Behind a mower's nose, this part holds two sprung charging contacts where a dock's pins press them down with about 7 N each. The datum lies midway between the contacts' screws, at the height of their seats (x forward, z up). The contacts are 14 mm wide, each with one 2.9 mm thread-forming screw at y ±33 mm, and the pins slide in level from the front with their undersides at z 7 mm. Two 3.6 mm leads leave downward near the centre line. The hood above offers screw bosses for 3.5 mm screws at x 27, y ±69.5, z 51 mm. The shell's deck lies between, with an opening that reaches to y ±76 mm there. The nose's back begins at x 46 mm above z −14 mm and at x 49 mm below that; the chassis, at x −20 mm, can come 5 mm closer. It is damp there, and 30,000 are needed a year.

The block has to insulate, stay sound in the wet and cost little, so it is moulded in PP with 2.3 mm walls.

It is a tray, open at the top and toward the pins. Each contact lies on a boss 7.7 mm across at its top. One screw alone would let a contact twist under a pin that comes in askew, so two cheeks stand beside it, 14.2 mm apart at the height of the seat and 2 mm higher than it.

The hood's bosses are far above. Two tubes, 31 mm high, reach up to them, and their screws are driven from below through the hollow tubes. The block can then be taken off without removing the hood.

Both leads leave through a 6.5 × 14 mm slot in the floor, and a channel runs under the tray behind it. Two stepped pockets hang below the floor. Along the open fronts the mould's halves shut on each other, so those edges lean by 4 degrees.

The part in FreeCAD (millimetres):

```python
"""Charging block. x points forward and z up; the origin is on the lawn under the mower's rear axle, so the brief's datum lies at (338, 0, 115)."""

import math
import FreeCAD as App
import Part
from FreeCAD import Vector

BLOCK_X, BLOCK_Y, BLOCK_Z = (326, 381), 63, (100, 135)
BLOCK_SCREW, BLOCK_TOP = (365, 69.5), 166
BLOCK_STEPS, BLOCK_CHANNEL = [(362, 387, 14, 55, 75), (371, 386, 18, 51, 68)], (355, 6, 116)  # its pockets (x, x, y, y, floor); the leads' channel (x, y, roof)
CONTACT_AT = (338, 33, 115)
CONTACT_W = 14
SHUT_OFF = 4  # degrees of lean on the open edges where the halves of a mould shut on each other
PILOT = {2.2: 1.7, 2.9: 2.3, 3.5: 2.8, 4.2: 3.3}  # holes for thread-forming screws


def tan(degrees):
    return math.tan(math.radians(degrees))


def pairs(spots):
    """Each spot (x, y, ...) and its mirror image across the centre line."""
    return [(x, side * y, *more) for x, y, *more in spots for side in (1, -1)]


def contour(oblong, z=0, grow=0, least=0.3):
    """The closed wire of an oblong (x0, x1, y0, y1, radius), set outward by grow; no radius shrinks under the least."""
    x0, x1, y0, y1, r = oblong
    x0, x1, y0, y1 = x0 - grow, x1 + grow, y0 - grow, y1 + grow
    if not r:
        return Part.makePolygon([Vector(x0, y0, z), Vector(x1, y0, z), Vector(x1, y1, z), Vector(x0, y1, z), Vector(x0, y0, z)])
    r = max(r + grow, least)
    s = r * (1 - math.sqrt(0.5))
    turns = [[Vector(x0, y0 + r, z), Vector(x0 + s, y0 + s, z), Vector(x0 + r, y0, z)],
             [Vector(x1 - r, y0, z), Vector(x1 - s, y0 + s, z), Vector(x1, y0 + r, z)],
             [Vector(x1, y1 - r, z), Vector(x1 - s, y1 - s, z), Vector(x1 - r, y1, z)],
             [Vector(x0 + r, y1, z), Vector(x0 + s, y1 - s, z), Vector(x0, y1 - r, z)]]
    edges = []
    for turn, after in zip(turns, turns[1:] + turns[:1]):
        edges += [Part.Arc(*turn).toShape(), Part.LineSegment(turn[-1], after[0]).toShape()]
    return Part.Wire(edges)


def slab(oblong, z0, z1, draft=1.0, grow=0):
    """An outline drawn at z0 and carried to z1, narrowing by the draft."""
    if not draft:
        return Part.Face(contour(oblong, z0, grow)).extrude(Vector(0, 0, z1 - z0))
    return Part.makeLoft([contour(oblong, z0, grow), contour(oblong, z1, grow - tan(draft) * abs(z1 - z0))], True, True)


def peg(x, y, z0, z1, d, draft=1.0):
    """A boss or a core pin of diameter d at z0, narrowing toward z1."""
    height, base, way = abs(z1 - z0), Vector(x, y, z0), Vector(0, 0, math.copysign(1, z1 - z0))
    if not draft:
        return Part.makeCylinder(d / 2, height, base, way)
    return Part.makeCone(d / 2, d / 2 - tan(draft) * height, height, base, way)


def pilot(x, y, z0, z1, screw):
    """The cored hole of a thread-forming screw, from its mouth at z0."""
    return peg(x, y, z0, z1, PILOT[screw] + tan(0.55) * abs(z1 - z0), 0.55)


def sideways(profile, y0=-250, y1=250):
    """A side view (x, z) carried across from y0 to y1."""
    points = [Vector(x, y0, z) for x, z in profile]
    return Part.Face(Part.makePolygon(points + points[:1])).extrude(Vector(0, y1 - y0, 0))


def flipped(shapes):
    """The shapes and their mirror images on the right side."""
    return [*shapes, *(s.mirror(Vector(0, 0, 0), Vector(0, 1, 0)) for s in shapes)]


def block_body(wall=0, reach=0):
    """The charging block as a solid: a tray with two stepped pockets and a channel under it."""
    (x0, x1), (z0, z1) = BLOCK_X, BLOCK_Z
    side = sideways([(x0 - 5, z0 + 12 + wall), (x0 + 6, z0 + 4 + wall), (354, z0 + 4 + wall), (358, z0 + wall), (450, z0 + wall), (450, 150),
                     (x0 - 5, 150)])
    tops = [z0, BLOCK_STEPS[0][-1]]
    steps = [slab((back, front + reach, y0, y1, 1.5), top + 1 + wall, floor + wall, 1, -wall)
             for (back, front, y0, y1, floor), top in zip(BLOCK_STEPS, tops)]
    end, half, roof = BLOCK_CHANNEL
    channel = slab((x0 - 10, end, -half, half, 0), z0 - 2, roof + wall, 1, wall)
    tray = slab((x0, x1 + reach, -BLOCK_Y, BLOCK_Y, 3), z1 + wall, z0 - 1, 1, -wall)
    return [tray.common(side).cut(channel), *flipped(steps)]


def block_room(wall):
    return block_body(wall, 40)


def block_fronts():
    """All that lies behind the open front of the tray, and behind that of its pockets."""
    behind = lambda x, z: sideways([(300, 50), (x + (50 - z) * tan(SHUT_OFF), 50), (x + (200 - z) * tan(SHUT_OFF), 200), (300, 200)])
    return [behind(BLOCK_X[1] - 0.3, BLOCK_Z[1]), *[behind(BLOCK_STEPS[0][1] - 0.3, BLOCK_Z[0])] * 4]


z0, z1 = BLOCK_Z
cx, cy, cz = CONTACT_AT
bodies = [body.common(front) for body, front in zip(block_body(), block_fronts())]
block = bodies[0].fuse(bodies[1:]).removeSplitter()
block = block.fuse(flipped([slab((BLOCK_SCREW[0] - 7, BLOCK_SCREW[0] + 7, BLOCK_Y - 2, BLOCK_SCREW[1] + 6.5, 3), z1, z1 - 2.5, 0),
                            peg(*BLOCK_SCREW, z1, BLOCK_TOP, 11.6, 0.7)])).removeSplitter()
block = block.cut(block_room(2.3)).removeSplitter()
# each contact lies on a boss, between two cheeks that keep it from turning
cheeks = [slab((cx - 3, cx + 11, y - 0.9, y + 0.9, 0), z0 + 5, cz + 2, 0.55) for y in (cy - CONTACT_W / 2 - 0.9, cy + CONTACT_W / 2 + 0.9)]
block = block.fuse(flipped([peg(cx, cy, z0 + 5, cz, 8), *cheeks])).removeSplitter()
block = block.cut([*[pilot(x, y, cz + 1, z0 + 5.5, 2.9) for x, y in pairs([(cx, cy)])],
                   *[peg(x, y, BLOCK_TOP - 3, BLOCK_TOP + 1, 3.9, 0) for x, y in pairs([BLOCK_SCREW])],
                   *[peg(x, y, BLOCK_TOP - 2.5, z1 - 3, 7.1, -0.7) for x, y in pairs([BLOCK_SCREW])],
                   slab((358.5, 365, -7, 7, 3), z0 - 1, z0 + 4, 0)])

result = block.removeSplitter()
Part.show(result)
```
